- Supports an encoder behind the shaft of a servo motor, in line with it, while fitters still reach what lies in front.
- Datum: the carrier's seat in the feedback housing, on the shaft axis; distances to the rear, top at 90 degrees, angles counter-clockwise seen from the drive end.
- Seat: bore 122 mm, its floor 4 mm deep; the outermost 1.6 mm is opened to 127.4 mm for the cover's O-ring, 122 x 2 mm, which lies round the carrier's rim; M4 threads at radius 53.5 mm, at 90, 210 and 330 degrees. The rear cover centres on whatever stands out of that bore, with its own 122.1 mm bore, 4 mm deep.
- Encoder: 58 mm diameter, 0.26 kg, pilot 50 mm diameter and 3 mm high, flange face 38 mm back. Three clamps with M3 screws hold it at radius 34 mm. Its eight leads run forward past the seat at about radius 50 mm, round 67.5 degrees.
- Coupling in between: 22 mm diameter. Its set screws, 14.5 and 29.5 mm back, are turned from the side at 67.5 degrees.
- Straight drivers must reach six screws at radius 43 mm, at 30 and 60 degrees and every 120 degrees on.
- Dry, about 95 C. Volume 3,000 a year.

The encoder has to stand 38 mm off its seat and run true, yet most of the space around it must stay open. I make the carrier as a bell with three large windows. The windows follow the die's draw, so casting it in A380 needs no slides.

Each window is an arc slot at radius 43 mm, 25 mm wide at the rear and, with the draft, 23 mm at the seat, stretched over 30 degrees between its end centres. One window therefore uncovers both screws of its pair. They also cut through the side of the bell, so a driver reaches the coupling at 67.5 degrees. The encoder's leads pass through that window too. The three legs between them carry only 0.26 kg.

The rim is turned to 121.9 mm and is 7 mm thick. Four millimetres sit below the housing's rear face, 2.4 of them in the 122 mm bore and 1.6 inside the O-ring, and three stand out to centre the cover. Inside the rim the flange is 3.5 mm thick under the M4 heads.

The 50 mm pilot bore is turned as well, to keep the encoder in line with the shaft. The top is 5.6 mm thick, which gives the M3 clamp screws their thread.

CAD program (CadQuery, mm):

```python
"""Encoder carrier. Origin on its seat, Y up; Z points to the drive end, so distances to the rear run along -Z."""

import math
import cadquery as cq

FLANGE_T = 17
HOUSING_L = 343
SHIELD_L = 26
FEEDBACK_L = 44
HOUSING_X = -FLANGE_T
SHIELD_X = HOUSING_X - HOUSING_L
FEEDBACK_X = SHIELD_X - SHIELD_L
COVER_X = FEEDBACK_X - FEEDBACK_L
TOP = 90
STOCK = 0.6                     # machining stock on the die castings
LEAD_IN = 0.5
PLAY = 0.05                     # a side, off each spigot
CLEARANCE = {2.5: 2.9, 3: 3.4, 4: 4.5, 5: 5.5, 8: 9}
RIM_R = 70
SOCKET_ANGLES = (TOP + 22.5, TOP - 22.5)
CARRIER_R, CARRIER_SEAT, CARRIER_T, CARRIER_FLANGE_T = 61, 4, 7, 3.5
CARRIER_SCREW_R = 53.5
CARRIER_SCREW_ANGLE = TOP
ENCODER_X = -464
ENCODER_PILOT_R = 25
ENCODER_CLAMP_R, WINDOW_R, WINDOW_D, WINDOW_ANGLE, CARRIER_TOP_T = 34, 43, 24, SOCKET_ANGLES[1], 5.6
WINDOW_ARC = 30                 # so that each window opens on two of the six screws in front
CARRIER_X = COVER_X + CARRIER_SEAT


def bore(radius, mouth, floor, inner, lead=(LEAD_IN, LEAD_IN)):
    """The turned outline of a bore with its lead-in."""
    way = math.copysign(1, floor - mouth)
    return [(radius + lead[0], mouth), (radius, mouth + way * lead[1]), (radius, floor), (inner, floor)]


CARRIER_H = CARRIER_X - ENCODER_X
CARRIER_RIM = [(CARRIER_R - PLAY - LEAD_IN, 0), (CARRIER_R - PLAY, -LEAD_IN),
               (CARRIER_R - PLAY, LEAD_IN - CARRIER_T), (CARRIER_R - PLAY - LEAD_IN, -CARRIER_T)]
CARRIER_PILOT = bore(ENCODER_PILOT_R, -CARRIER_H, CARRIER_TOP_T + 1 - CARRIER_H, 0)


def turned(corners):
    """A closed outline of (radius, z) corners, revolved about Z."""
    return cq.Workplane("XZ").polyline(corners).close().revolve(360, (0, 0, 0), (0, 1, 0))


def above(path, z):
    """All that lies between a turned outline and the level z: what the tool takes away."""
    return turned(path + [(path[-1][0], z), (path[0][0], z)])


CARRIER_ROOM = [(ENCODER_PILOT_R - 0.9, CARRIER_TOP_T - CARRIER_H), (36.5, CARRIER_TOP_T - CARRIER_H), (42, STOCK)]


def window(top):
    """The drafted core of one window, an arc slot that ends on the X axis."""
    half = (WINDOW_D + 1.2) / 2

    def polar(radius, angle):
        return radius * math.cos(math.radians(angle)), radius * math.sin(math.radians(angle))

    x, y = polar(WINDOW_R, -WINDOW_ARC)
    dx, dy = polar(half, -WINDOW_ARC - 90)
    return (
        cq.Workplane("XY", origin=(0, 0, top))
        .moveTo(*polar(WINDOW_R + half, -WINDOW_ARC))
        .threePointArc(polar(WINDOW_R + half, -WINDOW_ARC / 2), (WINDOW_R + half, 0))
        .threePointArc((WINDOW_R, half), (WINDOW_R - half, 0))
        .threePointArc(polar(WINDOW_R - half, -WINDOW_ARC / 2), polar(WINDOW_R - half, -WINDOW_ARC))
        .threePointArc((x + dx, y + dy), polar(WINDOW_R + half, -WINDOW_ARC))
        .close()
        .extrude(STOCK - top, taper=1.5)
    )


def carrier_casting():
    """The bell that holds the encoder; origin on its seat."""
    top = -CARRIER_H - STOCK
    casting = turned(CARRIER_ROOM + [(CARRIER_R + 0.8, STOCK), (CARRIER_R + 0.5, -CARRIER_T), (58.6, -CARRIER_T),
                                     (58.3, -CARRIER_FLANGE_T), (45, -CARRIER_FLANGE_T), (40, top), (ENCODER_PILOT_R - 0.5, top)])
    # fillet radius, then the radii of the corners that get it
    for fillet, corners in ((2, (36.5, 45)), (1, (58.3, 40)), (0.5, (58.6,))):
        casting = (
            casting.edges("%CIRCLE")
            .filter(lambda e: any(abs(e.radius() - r) < 1e-3 for r in corners))
            .fillet(fillet)
        )
    core = window(top)
    for k in range(3):
        casting = casting.cut(core.rotate((0, 0, 0), (0, 0, 1), WINDOW_ANGLE + 120 * k))
    return casting


screw_holes = (
    cq.Workplane("XY")
    .polarArray(CARRIER_SCREW_R, CARRIER_SCREW_ANGLE, 360, 3)
    .circle(CLEARANCE[4] / 2)
    .extrude(CARRIER_T, both=True)
)
clamp_holes = (
    cq.Workplane("XY", origin=(0, 0, -CARRIER_H))
    .polarArray(ENCODER_CLAMP_R, WINDOW_ANGLE + 60, 360, 3)
    .circle(3 / 2)
    .extrude(CARRIER_TOP_T + 3, both=True)
)

carrier = (
    carrier_casting()
    .cut(turned([(0, 0), *CARRIER_RIM, (CARRIER_R - PLAY - LEAD_IN, -CARRIER_T - 1), (RIM_R, -CARRIER_T - 1), (RIM_R, 1), (0, 1)]))
    .cut(above([(WINDOW_R, -CARRIER_H), *CARRIER_PILOT], -CARRIER_H - 1))
    .cut(screw_holes)
    .cut(clamp_holes)
)

result = carrier
```
